- Finger and thumb turn this to set the flame of an oil lamp.
- It sits on the end of a brass shaft with a 1.7 mm square tail. Behind the square is a 3.6 mm round shoulder, and the soft tail can be closed over the outer face.
- Turning the wick takes 7 N mm. The effort at the rim should stay below 1.5 N.
- The knob stands 36 mm from the lamp's axis, and there is room round the shaft for a disc of 40 mm.
- Fingers may be oily with kerosene. It is in full view.
- 100,000 a year, for a cheap lamp.

At 1.5 N the 7 N mm need a radius of at least 4.7 mm. I make the knob 16.4 mm across, so the effort is 7 / 8.2 = 0.85 N and the disc is easy to find and hold.

It is a flat disc of 0.8 mm C260 brass, pierced and blanked in one stroke. Nothing about the job calls for a thicker body, and a pressed disc needs no turning.

Oily fingers slip on a plain rim, so the edge has fourteen shallow lobes, about 0.45 mm deep. Their corners are rounded to 1.5 mm, which is kind to the skin and to the punch. Tumbling breaks the edges and brightens the brass.

The 1.7 mm square hole carries the torque. It is over twice as wide as the sheet is thick, so its punch is sturdy. The disc is clamped between the shaft's shoulder and the closed tail.

CAD program (CadQuery, mm):

```python
"""Knob."""

from math import cos, radians, sin
import cadquery as cq

PLATE = 0.8
KNOB_LOBES, LOBE_TIP, LOBE_ROOT, LOBE_CORNER = 14, 8.4, 7.7, 1.5
SQUARE = 1.7


def polar(r, angle):
    return r * cos(radians(angle)), r * sin(radians(angle))


def star(points, tip, root):
    return [polar(root if k % 2 else tip, 180 * k / points) for k in range(2 * points)]


square = cq.Workplane("XY").rect(SQUARE, SQUARE).extrude(-PLATE)

result = (
    cq.Workplane("XY")
    .polyline(star(KNOB_LOBES, LOBE_TIP, LOBE_ROOT))
    .close()
    .extrude(-PLATE)
    .edges("|Z")
    .fillet(LOBE_CORNER)
    .cut(square)
)
```
